This part closes the top of a spraying drone's rear body and carries arm loads; 60 are needed a year. From the aircraft's centre, y aft, two 30 mm wide rails at x = ±146 end at y = 222, with 4 mm rivets at y = 143, 186 and 212 and 6 mm rivet nuts at x = 146, y = 128 and 158. Three arm clamps, 60 wide and 46 long, have their outer faces at (±149.4, 282), angled 20 degrees aft of athwart, and at (0, 428). Each has M4 bolts 4 and 42 mm behind its face, 24.5 to either side, and an M4 key screw at 42 on its axis. A side arm brings 146 N m, shared with a second plate 51.5 mm below. The part is lowered over a battery mouth 249 wide that reaches y = 219.5. Socket posts of 9 mm stand at (±32, 237.5), with leads at x = ±12. M3 cover screws pass at (±66, 227.5), (±154, 243) and (±60, 398). A 120 x 90 circuit board, centred at y = 311, goes in afterwards from above.

The job is to carry in-plane force: 146 N m over 51.5 mm is 2.8 kN. In 1.5 mm 6061-T6, across the clamp's 60 mm less its row of three 4.2 mm holes, that gives 40 MPa. The bridge between notch and hatch is tighter: 46 mm less a 14 mm port leaves 32 mm, and the whole force there gives 59 MPa, still well within the alloy's strength. A flat part with this many holes is laser-cut, and every pattern then comes from one program.

The front is notched to 250 mm wide and y = 220, which passes the battery mouth with 0.5 mm to spare. Two tabs remain beside the notch and run forward along the rails to y = 115, where they take the rivets. Rivet and rivet-nut holes are 0.2 mm over size to absorb the difference between cut and drilled patterns; setting fills them.

A hatch 160 mm wide, from y = 266 to 374, lets the board in. The board's front edge ends up right under the hatch's, so it is lowered 6 mm further aft and slid forward below the plate. The post holes are 9.6 mm, and two 14 mm ports pass the battery leads. Left square, the laser-cut edges at the ports could chafe through the leads' insulation, so the plate's edges are broken by 0.3 mm on both faces before it is fitted; the model draws them square. The two rivet-nut holes are only deburred: the break would widen them from 6.2 to 6.8 mm at the face and leave the nuts' 7 mm flanges a ring of just 0.1 mm to sit on. Outside corners are rounded to 4 mm.

The model, in CadQuery:

```python
"""Rear top plate."""

import math
import cadquery as cq

SIDE_MOTOR, SIDE_ANGLE, SIDE_ARM = (872, 545), 20, 720
END_MOTOR, END_ARM = 975, 513
GRIP_AT = {"side": -49, "end": -34}
GRIP_L = 46
GRIP_FLANGE = 8
GRIP_KEY = GRIP_FLANGE / 2 - GRIP_L
GRIP_BOLTS = [(x, y) for x in (-GRIP_FLANGE / 2, GRIP_KEY) for y in (-24.5, 24.5)]
BODY_W, BODY_START, BODY_CORNER, BODY_NOSE = 164, 115, (155, 322), (37, 435)
BODY_FRONT = [(BODY_W, 270), BODY_CORNER, BODY_NOSE]
PLATE_T = 1.5  # cut edges are drawn square and broken by 0.3 on both faces; rivet-nut holes are only deburred
BODY_WALL = 2
HATCH = [(80, 266), (80, 350), (58, 374)]  # opening in the top plate
BAY = (118.5, 121.5, 213.5)
BAY_FLARE = 4
BAY_NOTCH = (BAY[0] + BODY_WALL + BAY_FLARE + 0.5, BAY[2] + BODY_WALL + BAY_FLARE + 0.5)
RAIL_X = 146
RAIL_BOLTS = (128, 158)
RAIL_RIVETS = (143, 186, 212)
RIVET_D = 4
RIVET_NUT_D = 6
PLATE_PLAY = 0.2
COVER_POSTS = [(s * x, y) for x, y in [(66, 227.5), (154, 243), (60, 398)] for s in (-1, 1)]
COVER_HOLE = 3.6
SOCKET_Y = 237.5
SOCKET_SCREW = 32
SOCKET_LEAD = 12
SOCKET_PORT = 14
SIDE_HINGE = (
    SIDE_MOTOR[0] - SIDE_ARM * math.cos(math.radians(SIDE_ANGLE)),
    SIDE_MOTOR[1] - SIDE_ARM * math.sin(math.radians(SIDE_ANGLE)),
)
END_HINGE = END_MOTOR - END_ARM
ARMS = {
    "rear right": (SIDE_HINGE, SIDE_ANGLE, "side"),
    "tail": ((0, END_HINGE), 90, "end"),
    "rear left": ((-SIDE_HINGE[0], SIDE_HINGE[1]), 180 - SIDE_ANGLE, "side"),
}


def point(frame, x, y):
    return (frame * cq.Location((x, y, 0))).toTuple()[0][:2]


def grip_frame(arm):
    (x, y), heading, kind = ARMS[arm]
    return cq.Location((x, y, 0), (0, 0, 1), heading) * cq.Location((GRIP_AT[kind], 0, 0))


def both_sides(half):
    return half + [(-x, y) for x, y in reversed(half)]


def slab(corners, r):
    return cq.Workplane("XY").polyline(corners).close().extrude(PLATE_T).edges("|Z").fillet(r)


SOCKET_POSTS = [(s * SOCKET_SCREW, SOCKET_Y) for s in (-1, 1)]
SOCKET_PORTS = [(s * SOCKET_LEAD, SOCKET_Y) for s in (-1, 1)]
RIVETS = [(s * RAIL_X, y) for s in (-1, 1) for y in RAIL_RIVETS]
CATCH_NUTS = [(RAIL_X, y) for y in RAIL_BOLTS]
GRIP_HOLES = [point(grip_frame(arm), x, y) for arm in ARMS for x, y in GRIP_BOLTS + [(GRIP_KEY, 0)]]

holes = [
    (COVER_HOLE, COVER_POSTS),
    (4.2, GRIP_HOLES),
    (9.6, SOCKET_POSTS),
    (SOCKET_PORT, SOCKET_PORTS),
    (RIVET_D + PLATE_PLAY, RIVETS),
    (RIVET_NUT_D + PLATE_PLAY, CATCH_NUTS),
]

# the tabs run forward along the rails
plate = slab(both_sides([BAY_NOTCH, (BAY_NOTCH[0], BODY_START), (BODY_W, BODY_START), *BODY_FRONT]), 4)
plate = plate.cut(slab(both_sides(HATCH), 8))
for d, spots in holes:
    plate = plate.faces(">Z").workplane(origin=(0, 0, PLATE_T)).pushPoints(spots).hole(d)

result = plate
```
